This part holds a fixed wheel axle in the welded bracket of a small off-road carrier. Take the bracket's outer face as datum.

- The axle has a shank of 29.96 mm diameter, 78 mm long, which must slide in with about 0.04 mm of play. Its 48 mm collar, cut to 40 mm across two upright flats, bears on the part's outer end, at the datum.
- An M16 bolt in the shank's end, with a 44 mm washer, pulls the collar home with 75 kN.
- The bracket has two 2 mm steel plates, with outside faces at 0 and 58 mm inboard. Their holes are cut to suit the part.
- Worst load: 2.9 kN upward at the wheel, 150 mm outboard of the datum. The collar joint must not open.
- Wet and muddy outside.
- Needed: 800 a year.

The collar joint sets the diameter. At 48 mm outside and 30 mm bore, less the chamfers and the collar's flats, 814 mm2 of the outer face is in contact, so 75 kN presses it at 92 MPa. The wheel's 436 Nm relieves one edge by 56 MPa, and the joint stays shut. S355 takes the washer's 105 MPa at the other end and welds well.

The length is 80 mm, 2 mm more than the shank, so the bolt always clamps the sleeve and never bottoms on the axle. It also leaves 22 mm standing inboard of the second plate.

The sleeve is turned from thick tube. Two ring welds will shrink the bore by about as much as the whole fit allows, so the lathe leaves it undersize, and it is bored to 30 mm in the finished bracket, held by that inboard end. Both bore edges have 1 mm chamfers, and the outer one leads the axle in. The fit and end faces are masked from powder.

CAD program (FreeCAD, mm):

```python
"""Axle sleeve. Z = 0 is its inboard end, and Z runs outward to the datum at Z = 80."""

import FreeCAD as App
import Part
from FreeCAD import Vector
from math import hypot

SLEEVE_D = 48
SLEEVE_LENGTH = 80
AXLE_D = 30


def chamfered(profile):
    """A turned profile of (diameter, z) corners, in which a third number chamfers that corner, as (radius, z)."""
    points, out = [(c[0] / 2, c[1]) for c in profile], []
    for k, (corner, (r, z)) in enumerate(zip(profile, points)):
        for r2, z2 in (points[k - 1], points[(k + 1) % len(points)]) if len(corner) > 2 else ():
            share = corner[2] / hypot(r2 - r, z2 - z)
            out.append((r + (r2 - r) * share, z + (z2 - z) * share))
        if len(corner) == 2:
            out.append((r, z))
    return out


AXLE_SLEEVE_PROFILE = [(AXLE_D, 0, 1), (SLEEVE_D, 0, 1.5), (SLEEVE_D, SLEEVE_LENGTH, 0.5), (AXLE_D, SLEEVE_LENGTH, 1)]

points = [Vector(r, 0, z) for r, z in chamfered(AXLE_SLEEVE_PROFILE)]
half_section = Part.Face(Part.makePolygon(points + points[:1]))

result = half_section.revolve(Vector(0, 0, 0), Vector(0, 0, 1), 360)
Part.show(result)
```
